- Closes the back of a small servo motor. It carries the shaft's rear bearing and a holding brake.
- Datum: the housing's flat deck, sizes upward, angles about the shaft.
- The deck has a 48.6 mm bore and six M3 threads on a 58 mm circle. Those at 0, 115 and 235° are for this part. Those at 60, 165 and 300° take hexagon pillars 5.5 mm across flats, which stand on it and carry a circuit board.
- Bearing 20 × 27 × 4 mm, from −1.4 to +2.6 mm. It must slide, pushed forward by a wave washer 27.6 mm across that gives 40 N at 1.4 mm high.
- The washer's other side rests on the brake's steel face. Brake: 40 mm across, 0.4 N m, three M2.5 on a 33.5 mm circle at 60, 180 and 300°.
- Motor windings end at −3 mm. Their 3 mm lead comes up at radius 22.4 mm, −20°.
- 1,500 needed yearly.

Bearing, washer and brake stack up on one axis, so this is a turned part, in 6061 bar, with the holes drilled and one notch milled afterwards.

A pilot of 48.55 mm drops 2 mm into the housing's bore and centres the bearing on the motor. It stays 1 mm clear of the windings. The flange is 66 mm across and 3 mm thick. Its three own screws are countersunk, and the pillars clamp it at three more places.

The bearing's bore is 27.02 mm and has no shoulder, so the outer ring can slide under the washer. Near the top it widens to 28 mm, because the washer needs room to spread.

The brake's seat stands 4 mm above the deck: 2.6 mm to the bearing's back plus 1.4 mm for the washer. That height sets the 40 N without shims. The M2.5 threads run through the full 6 mm. A 4.4 mm hole lets the motor's lead pass. It reaches radius 24.6 mm, so alone it would break 0.3 mm out of the pilot's side and leave sharp edges beside the lead. A notch 10 mm wide therefore opens the pilot there, and keeps the pilot's edges at least 1.6 mm from the lead. Both rims of the hole are broken by 0.15 mm. The upper one is done by hand, because the brake's seat stands only 0.2 mm from it. Notch and hole are deburred before the plate is fitted.

The rim of the housing's bore stands 0.3 mm inside the hole's outline, also beside the lead. The housing's designer is asked to break that rim by 0.2 mm.

CAD program (CadQuery, mm):

```python
"""Wrist brake plate. The housing's deck lies at z = 53.5, and z runs upward as in the brief."""

import math
import cadquery as cq

LEAD_IN = 0.5
SNUG = 0.02
LARGE_FIT = 0.05
RUNNING_GAP = 0.5  # between faces that turn past each other
PLATE_T = 3
PILOT = 2
PILLAR_ANGLES, PLATE_ANGLES, BRAKE_ANGLES = (60, 165, 300), (0, 115, 235), (60, 180, 300)
MOTOR_LEAD_ANGLE = -20
LEAD_NOTCH, LEAD_EDGE = 10, 0.15  # width of the pilot's notch beside the motor's lead; chamfer on both rims of the lead's hole
CLEARANCE = {3: 3.4}
FLAT_HEIGHT = {3: 1.65}
SINK = 0.1

bearing = (27, 4)  # outer diameter and width
rear_bearing = 52.1
wave_room, wave_high = 28, 1.4
deck, deck_bore = 53.5, 48.6
lead_r, lead_hole = 22.4, 4.4
plate_d, plate_pcd = 66, 58
brake_d, brake_pcd, brake_m = 40, 33.5, 2.5

brake_z = rear_bearing + bearing[1] + wave_high
low, top = deck - PILOT, deck + PLATE_T


def level(z):
    return cq.Workplane("XY", origin=(0, 0, z))


def circle_of(pcd, angles):
    return [(pcd / 2 * math.cos(math.radians(a)), pcd / 2 * math.sin(math.radians(a))) for a in angles]


pilot = level(low).circle((deck_bore - LARGE_FIT) / 2).extrude(PILOT).faces("<Z").edges().chamfer(LEAD_IN)
seat = level(top).circle(brake_d / 2).extrude(brake_z - top).faces(">Z").edges().chamfer(0.3)
plate = level(deck).circle(plate_d / 2).extrude(PLATE_T).edges("%CIRCLE").chamfer(0.3).union(pilot).union(seat)

# The rear bearing slides in a through bore. The wave washer lies behind it at its working height, under the brake's steel face.
plate = (
    plate.copyWorkplane(level(brake_z))
    .pushPoints([(0, 0)])
    .cboreHole(bearing[0] + SNUG, wave_room, wave_high + RUNNING_GAP)
    .faces("<Z")
    .edges(cq.selectors.RadiusNthSelector(0))
    .chamfer(0.3)
)

# the lead's hole would leave knife edges in the pilot's side
notch = level(low - PILOT).pushPoints(circle_of(deck_bore, [MOTOR_LEAD_ANGLE])).circle(LEAD_NOTCH / 2).extrude(2 * PILOT)
plate = plate.cut(notch)

plate = (
    plate.copyWorkplane(level(top))
    .pushPoints(circle_of(plate_pcd, PLATE_ANGLES))
    .cskHole(CLEARANCE[3], 3 + 2 * (FLAT_HEIGHT[3] + SINK), 90)
    .copyWorkplane(level(top))
    .pushPoints(circle_of(plate_pcd, PILLAR_ANGLES))
    .hole(CLEARANCE[3])
    .copyWorkplane(level(brake_z))
    .pushPoints(circle_of(brake_pcd, BRAKE_ANGLES))
    .hole(brake_m)  # tapped right through
    .copyWorkplane(level(top))
    .pushPoints(circle_of(2 * lead_r, [MOTOR_LEAD_ANGLE]))
    .hole(lead_hole)
)

# both rims of the lead's hole, the upper one close beside the brake's seat
result = (
    plate.edges("%CIRCLE")
    .filter(lambda e: abs(e.radius() - lead_hole / 2) < 1e-4)
    .chamfer(LEAD_EDGE)
)
```
